Design the round red lens in the middle of a toy robot's chest. It should look like deep coloured glass and cost very little; there is no lamp behind it. All distances run forward from the body's middle plane, along the lens's axis. The ABS chest has a hole 16.6 mm across from 19.5 to 23 mm, which then flares to 20.2 mm across at 25.4 mm. The chest's face lies at about 25 mm. Behind the hole, a flat ring 19.3 mm across faces inward at 19.5 mm, and the lens is put in from that side before the body is closed. Children will pick at its edge and try to pull it out. 200,000 are needed each year.

Polystyrene is clear, takes a deep red, costs little and bonds to ABS with solvent cement. It is more brittle than ABS, which I accept in a small dome.

A flange 18.8 mm across and 1.2 mm thick bears on the ring behind the hole, so a pull from outside loads the flange and not the glue. A push inward is held by the glue alone.

The barrel is 16.2 to 16.3 mm across and slips into the 16.6 mm hole. From 23.2 mm it turns into a dome that peaks at 29.2 mm, about 4 mm proud of the chest, so that it catches the light.

The lens is hollow, 1.3 mm thick at the crown and about as much down the sides. An even wall cools without sink marks, which would show in a glossy part. The gate sits on the flange, hidden inside the chest.

The part in build123d (millimetres):

```python
"""Chest lens. Axis z, out of the chest; z is measured from the body's middle."""

from build123d import *

LENS_D = 16.6

r = LENS_D / 2 - 0.18
with BuildPart() as lens:
    with BuildSketch(Plane.XZ):
        with BuildLine():
            outer = RadiusArc((0, 29.2), (r, 23.2), r + 0.45)
            inner = RadiusArc((0, 27.9), (r - 1.3, 22.9), r - 0.85)
            Polyline(outer @ 1, (r + 0.04, 19.5), (r + 1.3, 19.5), (r + 1.3, 18.3), (r - 1.2, 18.3), inner @ 1)
            Line(inner @ 0, outer @ 0)
        make_face()
    revolve(axis=Axis.Z)

result = lens.part
```
